- Stiffens an upright that holds a panel support on a robot gripper.
- Datum: the corner between the upright's rear face and the top of its base plate.
- Upright: 52 mm wide, 19 mm thick, 157 mm tall. Screws and dowels may come through its rear face from 113 mm upward.
- Base plate: 52 mm wide, runs 189 mm to the rear. Screw heads of 13 mm stand on it 16 mm either side of the centre line, 149 and 179 mm behind the upright.
- Load: the support pushes the upright forward or back with 1,180 N, 132 mm above the base plate.
- Permanently joined to both neighbours. Indoors; 24 a year.

Without a strut, the push bends the upright at its foot with 1,180 × 132 = 156 N m. On 52 × 19² / 6 = 3,129 mm³ that is 50 MPa, right in the weld. A triangular web moves the bending up to its own top edge, where only 30 mm of lever is left: 11 MPa.

It is milled from 10 mm 6061-T6 plate and TIG welded along both legs. The legs are 102 mm up the upright and 185 mm along the base. The top stays 11 mm below the lowest screw or dowel that can come through. At 10 mm thick it passes between the screw heads with 4.5 mm on each side. The seams along the base lie in these gaps, so beside the heads they are kept or dressed to a leg of 3.5 mm. That is enough: even at this size all along, two throats of 2.5 mm over 185 mm take the whole 156 N m at about 5.5 MPa.

A triangular window takes out metal that carries little. It leaves 16 mm along each leg and about 19 mm along the slope. The rear tip is cut off 10 mm high, so that the seam doesn't end on a feather edge.

CAD program (FreeCAD, mm):

```python
"""Riser strut. X runs across the upright from its centre line, Y to the rear and Z up; the brief's datum lies at Y = -121, Z = 16."""

import FreeCAD as App
import Part
from FreeCAD import Vector

RISER_BASE = 16
RISER_WALL = 19
RISER_STRUT = 10
RISER_BACK = 68
RISER_FRONT = -140
STRUT_TOP = 118
STRUT_CHORD = 16


def prism(corners, start, end):
    points = [Vector(start, c[0], c[1]) for c in corners]
    face = Part.Face(Part.makePolygon(points + points[:1]))
    solid = face.extrude(Vector(end - start, 0, 0))
    for a, b, radius in (c for c in corners if len(c) == 3):
        middle = Vector((start + end) / 2, a, b)
        edges = [e for e in solid.Edges if e.CenterOfMass.distanceToPoint(middle) < 0.001]
        solid = solid.makeFillet(radius, edges)
    return solid


half, inner = RISER_STRUT / 2, RISER_FRONT + RISER_WALL
heel, sill = inner + STRUT_CHORD, RISER_BASE + STRUT_CHORD
strut = prism([(inner, RISER_BASE), (RISER_BACK - 4, RISER_BASE), (RISER_BACK - 4, RISER_BASE + 10, 5), (inner, STRUT_TOP)], -half, half)
strut = strut.cut(prism([(heel, sill, 9), (heel + 115, sill, 6), (heel, sill + 57, 9)], -half, half))

result = strut
Part.show(result)
```
